Three arms, 120° apart, hold a fan's motor in its air inlet, each linking one lug to the scroll's side wall through rubber. Taking the shaft's axis and the wall's outer face as datums, the lug is 30 mm wide, ends at 89 mm radius on a motor of 69.5, and has M6 cross bolts at 80 mm radius, 21.5 and 56.5 mm inside the wall; the wall steps in 1 mm between 128 and 124.5 mm radius, then rounds inward to a throat of 99 mm on a 25.5 mm curve. From 32.5 mm inside the wall the fan's wheel turns round the motor, with a bore of 99 mm radius. At 140 mm radius a pair of rubber bushes, 24 mm across with 15 mm necks and 5 mm lips, sits on a steel sleeve with 11.3 mm between its flange and an end washer, the flange's face 3 mm outside the wall, and wants about 10% squeeze; an arm sees 42 N along the shaft and 45 across, must block little air, and 9,000 are needed yearly.

The arm must reach from deep in the inlet, over the bell's rounded lip, to a bush outside the wall. A channel does this in one piece of 2.3 mm galvanised steel, and 9,000 a year justify a progressive die.

Its two cheeks stand 30 mm apart and straddle the lug, so both cross bolts are held on either side. There the cheeks are 76 mm deep and reach into the turning wheel; this deep part ends with the lug, which keeps its corners 8 mm from the wheel's bore. Past the lug they sweep up on a 34 mm radius to only 7.3 mm, which keeps them at least 3 mm from the bell and 2.5 mm from the flat wall.

The back has a 15 mm hole for the bushes' necks. The sheet's thickness matters here: 11.3 less 2.3 leaves 9 mm for two 5 mm lips, the 10% squeeze asked for. The back runs on 13 mm beyond the hole's centre to support the whole 24 mm bush.

The arm is under 35 mm wide, to leave the inlet open.

The model, in build123d:

```python
"""Motor arm. A channel with its back on z = 0 and x from the shaft outward; its deep cheeks straddle a lug of the motor.

z = 0 is 9.8 mm outside the wall's outer face, and z runs into the inlet.
LUG_HOLES, RIGHT_FACE and ARM_BACK are measured along the shaft from the scroll's middle.
"""

from build123d import *

THICK = 1.52
HEAVY = 2.28
HEAVY_BEND = 2.4
HEAVY_FOLD = HEAVY_BEND + HEAVY
M6_HOLE = 6.6
SCROLL_W = 300
RIGHT_SHEET = THICK
LUG_W, LUG_R, LUG_BOLT, LUG_HOLES, LUG_EDGE = 30, 89, 80, (95, 130), 10
ARM_START = 71
ARM_REACH = 140
ARM_EDGE = 13
CHEEK_END = 138
CHEEK_LOW = 5
CHEEK_SWEEP = 34
ARM_CHAMFER = 3
BUSH_HOLE = 15
BUSH_LIP = 5
BUSH_SQUEEZE = 0.5
NUT_HEAD, WASHER = 1.5, 1.5  # a rivet nut's head; the sleeve's flange and the washer over the bushes
RIGHT_FACE = SCROLL_W / 2 + RIGHT_SHEET
SLEEVE_L = WASHER + 2 * (BUSH_LIP - BUSH_SQUEEZE) + HEAVY
ARM_BACK = RIGHT_FACE + NUT_HEAD + SLEEVE_L - (BUSH_LIP - BUSH_SQUEEZE)


def face_line(legs, thickness, start=(0, 0), heading=0):
    """The underside of bent sheet. Each leg is a flat and a bend; a positive angle turns toward the metal."""
    at, way = Vector(start), Vector(1, 0).rotate(Axis.Z, heading)
    with BuildLine(mode=Mode.PRIVATE) as line:
        for flat, radius, angle in legs:
            if flat:
                at = Line(at, at + way * flat) @ 1
            if angle:
                bend = JernArc(at, way, radius + thickness * (angle > 0), angle)
                at, way = bend @ 1, bend % 1
    return line.wire()


def bent(legs, thickness, start=(0, 0), heading=0):
    """The section of bent sheet."""
    under = face_line(legs, thickness, start, heading)
    with BuildSketch(mode=Mode.PRIVATE) as section:
        with BuildLine():
            add(under)
            offset(amount=thickness, side=Side.LEFT)
        make_face()
    return section.sketch


ARM_END, ARM_FLAT, ARM_HALF = ARM_REACH + ARM_EDGE, LUG_W / 2 - HEAVY_BEND, LUG_W / 2 + HEAVY
ARM_DEPTH, ARM_HOLES = ARM_BACK - LUG_HOLES[0] + LUG_EDGE, [(LUG_BOLT, ARM_BACK - z) for z in LUG_HOLES]

with BuildPart() as arm:
    with BuildSketch(Plane.XZ.offset(-ARM_HALF)) as cheek:
        Polygon((ARM_START, HEAVY_FOLD), (CHEEK_END, HEAVY_FOLD), (CHEEK_END, HEAVY + CHEEK_LOW), (LUG_R, HEAVY + CHEEK_LOW), (LUG_R, ARM_DEPTH), (ARM_START, ARM_DEPTH), align=None)
        chamfer(cheek.vertices().group_by(Axis.Y)[-1], ARM_CHAMFER)
        fillet(cheek.vertices().sort_by_distance((LUG_R, HEAVY + CHEEK_LOW))[0], CHEEK_SWEEP)
        with Locations(*ARM_HOLES):
            Circle(M6_HOLE / 2, mode=Mode.SUBTRACT)
    extrude(amount=HEAVY)
    with BuildSketch(Plane.YZ.offset(ARM_START)):
        add(bent([(0, HEAVY_BEND, 90)], HEAVY, (ARM_FLAT, 0)))
    extrude(amount=CHEEK_END - ARM_START)
    mirror(about=Plane.XZ)
    with BuildSketch() as back:
        with Locations((ARM_START, 0)):
            Rectangle(ARM_END - ARM_START, 2 * ARM_FLAT, align=(Align.MIN, Align.CENTER))
        chamfer(back.vertices().group_by(Axis.X)[-1], ARM_CHAMFER)
        with Locations((ARM_REACH, 0)):
            Circle(BUSH_HOLE / 2, mode=Mode.SUBTRACT)
    extrude(amount=HEAVY)

result = arm.part
```
